- In a toy's gear train, this piece and a wheel beside it on the same pin form a clutch. It must slip at about 11 mN m, equally in both directions, and click on unharmed.
- Heights count from the face where the two meet.
- Wheel side: a round pocket, 1.35 mm deep, with 16 V-notches in its wall. Their bottoms lie at 5.75 mm radius, the crests between them at 5.25 mm. The wheel turns on its own bore.
- Gear side: drives a 30-tooth gear of module 0.5, profile shift -0.3, 10 mm away, which lies 0.6 to 2.8 mm from the meeting face. The ratio is 3 to 1. A fixed boss stands at 3.2 mm.
- Pin: steel, 1.5 mm, fixed.
- Speed about 1,100 rpm; greased.
- 800,000 a year, so no added spring if it can be avoided.

The spring can be part of the gear if the plastic is springy and slides well, so the whole piece is moulded in acetal.

Two curved arms, 1.1 mm thick and 1.25 mm high, start from one spoke and run round in opposite directions. Whichever way it turns, one arm leads and the other trails, so the slip torque is the same both ways. Each ends in a round bump that reaches 5.6 mm radius. It rests in a notch and must bend in by 5.6 - 5.25 = 0.35 mm to pass a crest. The bumps are nine notches apart, so both click together. The slip torque still has to be tested.

The pinion has 10 teeth for the 3 to 1 ratio and is 3 mm wide, which leaves 0.2 mm to the fixed boss. A profile shift of +0.3 matches the mating gear and thickens the teeth at the root. The spoke runs on past the hub as a small lug. The plastic enters there, between the arms' tips and clear of the wheel.

CAD program (build123d, mm):

```python
"""Clutch pinion. Its two arms face each other, so that it slips at the same torque both ways."""

import math
from itertools import pairwise
from build123d import *

MODULE = 0.5
PINION_Z = 10
SHIFT = 0.3
BACKLASH = 0.1
PRESSURE = math.radians(20)
PINION_FACE = 3
PIN_D = 1.5
GEAR_RUN = 0.12
NOTCHES = 16
ARM_RADII, ARM_H, BUMP_AT, BUMP_R, ARM_HUB_R, ARM_SPOKE = (3.8, 4.9), 1.25, 4.8, 0.8, 2.6, 2
GATE_LUG = 3.2  # the spoke runs on past the hub, and is gated there, clear of the wheel
SUB = Mode.SUBTRACT


def polar(r, angle, about=(0, 0)):
    return (about[0] + r * math.cos(math.radians(angle)), about[1] + r * math.sin(math.radians(angle)))


def rod(at, d, z0, z1):
    return Solid.make_cylinder(d / 2, abs(z1 - z0), Plane((*at, min(z0, z1))))


def outline(*points):
    area = sum(a[0] * b[1] - a[1] * b[0] for a, b in pairwise([*points, points[0]]))
    return Face(Wire.make_polygon(points if area > 0 else points[::-1]))


def oblong(x, y, r=0):
    if r:
        return hull(*((a, b, r) for a in (x[0] + r, x[1] - r) for b in (y[0] + r, y[1] - r)))
    return outline((x[0], y[0]), (x[1], y[0]), (x[1], y[1]), (x[0], y[1]))


def hull(*circles):
    """A band drawn tight round circles (x, y, r) that all touch it."""
    cx, cy = (sum(c[k] for c in circles) / len(circles) for k in (0, 1))
    ring = sorted(circles, key=lambda c: math.atan2(c[1] - cy, c[0] - cx))
    pairs = list(pairwise([*ring, ring[0]]))
    outs = [math.degrees(math.atan2(b[1] - a[1], b[0] - a[0]) - math.acos((a[2] - b[2]) / math.dist(a[:2], b[:2]))) for a, b in pairs]
    edges = []
    for (a, b), out, following in zip(pairs, outs, [*outs[1:], outs[0]]):
        edges.append(Edge.make_line(polar(a[2], out, a), polar(b[2], out, b)))
        edges.append(Edge.make_three_point_arc(*(polar(b[2], out + (following - out) % 360 * t, b) for t in (0, 0.5, 1))))
    return Face(Wire(edges))


def both(y):
    return (-y, y)


def lines(*points):
    return [Edge.make_line(a, b) for a, b in pairwise(points)]


def teeth(count, shift):
    """An involute outline with a tooth on +x."""
    pitch = MODULE * count / 2
    base, root, tip = pitch * math.cos(PRESSURE), pitch - MODULE * (1.25 - shift), pitch + MODULE * (1 + shift)
    involute = lambda a: math.tan(a) - a
    thick = MODULE * (math.pi / 2 + 2 * shift * math.tan(PRESSURE)) - BACKLASH / 2
    half = lambda r: math.degrees(thick / (2 * pitch) + involute(PRESSURE) - involute(math.acos(min(base / r, 1))))
    start, step, edges = max(base, root), 360 / count, []
    radii = [start, start + 0.4 * (tip - start), tip]
    for k in range(count):
        rise, fall = ([polar(r, k * step + side * half(r)) for r in radii] for side in (-1, 1))
        feet = [polar(root, k * step - half(root)), polar(root, k * step + half(root)), polar(root, (k + 1) * step - half(root))]
        edges += [Edge.make_three_point_arc(*rise), *lines(rise[2], fall[2]), Edge.make_three_point_arc(*fall[::-1]), *lines(feet[1], feet[2])]
        if root < base:
            edges += [*lines(feet[0], rise[0]), *lines(fall[0], feet[1])]
    return Face(Wire(edges))


def bore(d, z0, z1):
    """A hole with a lead-in at z0."""
    way = math.copysign(1, z1 - z0)
    return [rod((0, 0), d, z0, z1), Solid.make_cone(d / 2 + 0.25, d / 2 - 0.05, 0.3, Plane((0, 0, z0), z_dir=(0, 0, way)))]


BUMP_ANGLE = 180 * 9 / NOTCHES  # nine notches lie between the two bumps

bumps = [polar(BUMP_AT, angle) for angle in both(BUMP_ANGLE)]
with BuildPart() as pinion:
    with BuildSketch():
        Circle(ARM_RADII[1])
        Circle(ARM_RADII[0], mode=SUB)
        add(outline((0, 0), polar(20, BUMP_ANGLE + 4), (-20, 0), polar(20, -BUMP_ANGLE - 4)), mode=SUB)
        Circle(ARM_HUB_R)
        add(oblong((-GATE_LUG, sum(ARM_RADII) / 2), both(ARM_SPOKE / 2)))
        with Locations(bumps):
            Circle(BUMP_R)
    extrude(amount=ARM_H)
    extrude(teeth(PINION_Z, SHIFT), PINION_FACE, dir=(0, 0, -1))
    add(bore(PIN_D + GEAR_RUN, -PINION_FACE, ARM_H), mode=SUB)

result = pinion.part
```
